This cap closes the free end of a worm gearbox and takes the worm's thrust in one direction. The same cap must fit all four gearboxes of a rover's arm. One rover is planned.

Take the worm's axis and the housing's end face as datum. The end face offers a square of 34 mm, with M3 threads 13.5 mm from the axis both ways. An angular contact bearing, 28 mm outside, stands 2 mm out of the face. Its inner ring is 17.1 mm across and turns with the worm, whose end is flush with it. Between bearing and cap goes a shim, 20 × 28 mm and nominally 0.5 mm thick, which is picked to set the end play.

The hardest-worked gearbox pushes with 3.6 kN at its motor's current limit. Fine dust must stay out of the gears.

The thrust must reach the cap through the bearing's outer ring alone. That gives the inside two steps.

The first is 28.05 mm across and 2.5 mm deep: 2 mm for the bearing and 0.5 for the shim. It also centres the cap on the bearing, so the cap needs no spigot of its own. The second is 22 mm across and 3 mm deep, which keeps the cap 1 mm away from the turning ring and the worm's end.

Outside it is a plain block, 34 × 34 × 7 mm, milled from 6061-T6. A 4 mm floor stays closed against dust. The thrust lands on the ring outside 22 mm, close to the screws, so nothing presses on the floor's middle, but the floor still bends. Half the thrust, 1.8 kN, acts 8 mm from the middle, and its two screws hold at 13.5 mm, which makes 9.9 N m. On a section of 34 × 4 mm that is 110 MPa, under half of the 240 MPa at which 6061-T6 yields.

Four 3.4 mm holes take M3 screws. At 3.6 kN each carries 0.9 kN, or 180 MPa in its thread, which an ordinary steel screw stands.

The model, in build123d:

```python
"""Worm cap. Centred by the bearing, which stands 2 mm out of the housing, it takes the worm's thrust through the shims that set the end play."""

from build123d import *

CLEAR = {3: 3.4, 4: 4.5, 5: 5.5, 6: 6.6}
SLIP = 0.05
BOX_HALF = 17
END_SCREW = 13.5
WORM_CAP = 7
SHIM = 0.5
WORM_BEARING = 28
BEARING_PROUD = 2
WORM_CLEAR = 22


def corners(x, y):
    return [(x, y), (-x, y), (-x, -y), (x, -y)]


def on_top(points, z):
    return [Pos(x, y, z) for x, y in points]


def underneath(points, z):
    return [Pos(x, y, z) * Rot(180, 0, 0) for x, y in points]


def rod(diameter, start, end, mode=Mode.ADD):
    """A cylinder along Z, at the current locations."""
    add(Solid.make_cylinder(diameter / 2, end - start, Plane.XY.offset(start)), mode=mode)


def holes(places, diameter, depth):
    with Locations(*places):
        rod(diameter, -depth, 0, Mode.SUBTRACT)


with BuildPart() as cap:
    Box(2 * BOX_HALF, 2 * BOX_HALF, WORM_CAP, align=(Align.CENTER, Align.CENTER, Align.MIN))
    holes(underneath([(0, 0)], 0), WORM_BEARING + SLIP, BEARING_PROUD + SHIM)
    holes(underneath([(0, 0)], 0), WORM_CLEAR, BEARING_PROUD + 1)
    holes(on_top(corners(END_SCREW, END_SCREW), WORM_CAP), CLEAR[3], WORM_CAP)

result = cap.part
```
